I need the fixed axle for a small pinion and for the inner end of a crank spindle on the same axis. It is held at one end only, in a pressed steel hood.

Measure from the hood's inner face. The hood is 1.5 mm sheet, flat inside to 3.4 mm radius; the hole in it is yours. The pinion has a 6 mm bore from 1.6 to 17.1 mm and wants 0.3 mm of end play towards the hood. The spindle has a 6.05 mm socket from 17.7 to 30.7 mm. The spindle also runs in a bearing of its own further out, so the far end gets some support.

With the crank forced against its stop, the teeth push sideways with about 1,300 N, centred 3.6 mm from the hood, and the brake pushes on the pinion with about 800 N lower down. All greased, no service. 20,000 a year.

The axle is a headed pin riveted into the hood, in cold-heading steel C10C with zinc plating. Its tail must be soft to rivet, which also limits its strength.

The body is 5.9 mm across, a running fit in the 6 mm bore. A collar 7.5 mm across and 1.3 mm high seats against the hood, to leave the pinion 0.3 mm of play. As drawn, the pinion does not get all of it: the 0.2 mm radius at the root of the body meets the sharp edge of the pinion's bore after 0.23 mm, or after only 0.1 mm when the teeth press the pinion aside. The pinion's designer must add a 0.3 mm chamfer at the hood end of the bore before the parts are made. That is larger than the radius, so the pinion will then meet the collar's flat face first. The collar's edge is rounded by 0.4 mm, so that it bears only on the hood's flat. The 4.5 mm tail passes through the sheet and is riveted over to 6 mm.

The pin ends 29.3 mm from the hood, so 11.6 mm of it lies in the spindle's socket, with 1.4 mm free at the bottom. That long engagement lets the spindle steady the far end.

The bending margin is small when the crank is forced, so samples should be loaded to the full 7.5 Nm on the spindle.

The model, in OpenSCAD:

```openscad
/*
Pinion pin. Its collar bears under the hood on z = 0, and its tail is riveted over outside.
*/

$fn = 96;

PLATE_T = 1.5;
HOOD_H = 6.8;
DIMPLE_H = 0.8;
PIN_BOSS_H = 0.8;
PIN_BORE = 6;
PIN_PLAY = 0.1;
PIN_L = 28;
PIN_COLLAR_D = 7.5;
PIN_HOLE_D = 4.6;
PIN_UPSET_D = 6;
PIN_UPSET_H = 1.2;
STACK_PLAY = 0.3;
PIN_SEAT = HOOD_H + PIN_BOSS_H - PLATE_T;
PINION_TOP = HOOD_H - PLATE_T - DIMPLE_H;
PIN_COLLAR_H = PIN_SEAT - PINION_TOP - STACK_PLAY;

body = (PIN_BORE - PIN_PLAY) / 2;
collar = PIN_COLLAR_D / 2;
tail = (PIN_HOLE_D - PIN_PLAY) / 2;
upset = PIN_UPSET_D / 2;

pin_top = PIN_COLLAR_H + PIN_L;
pin_bottom = -PLATE_T - PIN_UPSET_H;

// points of a quarter arc about c, from angle a to angle b
function arc(c, r, a, b, n = $fn / 4) =
    [for (i = [0 : n]) let (t = a + (b - a) * i / n) c + r * [cos(t), sin(t)]];

module pin() {
    rotate_extrude()
        polygon(concat(
            [[0, pin_bottom]],
            arc([upset - 0.8, pin_bottom + 0.8], 0.8, -90, 0),
            [[upset, -PLATE_T], [tail, -PLATE_T], [tail, 0]],
            arc([collar - 0.4, 0.4], 0.4, -90, 0),
            // the collar's upper rim and the root of the body, which a 0.3 chamfer on the pinion's bore must clear
            arc([collar - 0.2, PIN_COLLAR_H - 0.2], 0.2, 0, 90),
            arc([body + 0.2, PIN_COLLAR_H + 0.2], 0.2, 270, 180),
            arc([body - 0.5, pin_top - 0.5], 0.5, 0, 90),
            [[0, pin_top]]
        ));
}

pin();
```
